- Sits on each end of a stator tooth, guides the coil's turns round that end, and at the rear carries the coil's terminals.
- Datum: motor axis and the stack's end face, tooth along +x.
- Tooth: 4.6 mm wide, yoke from radius 25 to 28. A 1.5 mm hole at radius 25.8 is free for locating.
- Film cuffs stand 2.3 mm high along both flanks; no wire may press on them.
- Coil: 56 turns of 0.5 mm wire between radii 19.1 and 24.8, 2.9 mm thick at most, wound under tension.
- Terminals: two knurled pins, 0.8 × 6 mm, at radius 26.05 and 2.2 mm to either side. They pass through a 1.2 mm board whose underside lies 7 mm up, and are soldered.
- Housing bore: radius 28. Just behind the stack's rear end a shoulder narrows it to 27.6, and from 2 mm on an insulating film lines it to 27.73. Rotor: radius 17.65.
- Up to 130 °C, beside live wire; 720,000 a year.

Solder heat, live wire and this number point to a moulding in flame-retardant PBT with 30% glass. One shape serves both ends; the front one leaves its pin holes empty.

A saddle as wide as the tooth lifts the turns 3.3 mm, which is 1 mm over the cuffs, and rounds them at 1 mm radius. A pocket from below keeps its walls near 1.1 mm, so it does not sink.

On the rotor's side, a cheek 1 mm thick and 5.8 mm high stops the turns from sliding off. On the outside, a post 10.4 mm wide and 5.6 mm high does the same for all but the top layer, and ends at radius 27.4, 0.2 mm clear of the housing's shoulder.

The pins press 2.8 mm deep into 0.79 mm holes and end 0.6 mm above the board. A round rest carries the board at 7 mm, so the pins need not set its height. A 1.38 mm peg drops into the tooth's hole.

The part in build123d (millimetres):

```python
"""Tooth insulator. Stands on an end of the stack, between the liners' cuffs: a saddle that lifts the turns over them, a cheek, and a post for the pins and the board."""

from build123d import *

SIDE = 60
ROOT_R = 0.4
TOOTH_W = 4.6
YOKE_U = 25
PEG_U, PEG_D, PEG_L = 25.8, 1.5, 1.4
LINER_T = 0.19
LINER_CUFF = 2.3
SADDLE_R, SADDLE_WALL = 1, 1.1
SADDLE_H = LINER_CUFF + SADDLE_R
WIRE_OVER = 0.544
LAYERS = (10, 10, 10, 10, 10, 6)
COIL_OUT = YOKE_U - LINER_T
COIL_IN = round(COIL_OUT - (LAYERS[0] + 0.5) * WIRE_OVER, 2)
CHEEK_T, CHEEK_W, CHEEK_H = 1, 4.2, 5.8
POST_W, POST_R, POST_H, REST_W, REST_H = 10.4, 27.4, 5.6, 1.3, 7
PIN_U = 26.05
PIN_V = 2.2
PIN_DEPTH = 2.8
PIN_SEAT = 0.79
ON_BASE, UNDER_TOP = (Align.CENTER, Align.CENTER, Align.MIN), (Align.CENTER, Align.CENTER, Align.MAX)


def saddle_core():
    """The pocket that keeps the saddle's walls even."""
    with BuildPart() as pocket:
        with BuildSketch():
            with Locations(((COIL_IN + YOKE_U) / 2, 0)):
                RectangleRounded(YOKE_U - COIL_IN - SADDLE_WALL, TOOTH_W - 2 * SADDLE_WALL, 0.6)
        extrude(amount=SADDLE_H - SADDLE_WALL, taper=2)
        fillet(pocket.edges().group_by(Axis.Z)[-1], 0.3)
    return pocket.part


with BuildPart() as insulator:
    with BuildSketch() as post:
        with Locations((YOKE_U, 0)):
            Rectangle(SIDE, POST_W, align=(Align.MIN, Align.CENTER))
        Circle(POST_R, mode=Mode.INTERSECT)
        fillet(post.vertices().filter_by(lambda v: abs(v.Y) > 1), 0.5)
    extrude(amount=POST_H)
    draft(insulator.faces().filter_by(Plane.XY, reverse=True), Plane.XY, 0.6)
    with BuildSketch(Plane.YZ.offset(COIL_IN - CHEEK_T / 2)) as saddle:
        Rectangle(TOOTH_W, SADDLE_H, align=(Align.CENTER, Align.MIN))
        fillet(saddle.vertices().group_by(Axis.Y)[-1], SADDLE_R)
    extrude(amount=YOKE_U - COIL_IN + CHEEK_T)
    with BuildSketch():
        with Locations((COIL_IN - CHEEK_T / 2, 0)):
            RectangleRounded(CHEEK_T, CHEEK_W, 0.3)
    extrude(amount=CHEEK_H, taper=0.6)
    add(saddle_core(), mode=Mode.SUBTRACT)
    with Locations(((YOKE_U + POST_R) / 2, 0, POST_H)):
        Cone(REST_W / 2, REST_W / 2 - 0.05, REST_H - POST_H, align=ON_BASE)
    fillet([e for e in insulator.edges().filter_by(GeomType.CIRCLE).filter_by_position(Axis.Z, POST_H - 0.01, POST_H + 0.01) if e.is_closed], ROOT_R)
    with Locations((PIN_U, PIN_V, POST_H), (PIN_U, -PIN_V, POST_H)):
        Cylinder(PIN_SEAT / 2, PIN_DEPTH, align=UNDER_TOP, mode=Mode.SUBTRACT)
    with Locations((PEG_U, 0)):
        Cylinder(PEG_D / 2 - 0.06, PEG_L, align=UNDER_TOP)
    chamfer(insulator.edges().group_by(Axis.Z)[0], 0.2)

result = insulator.part
```
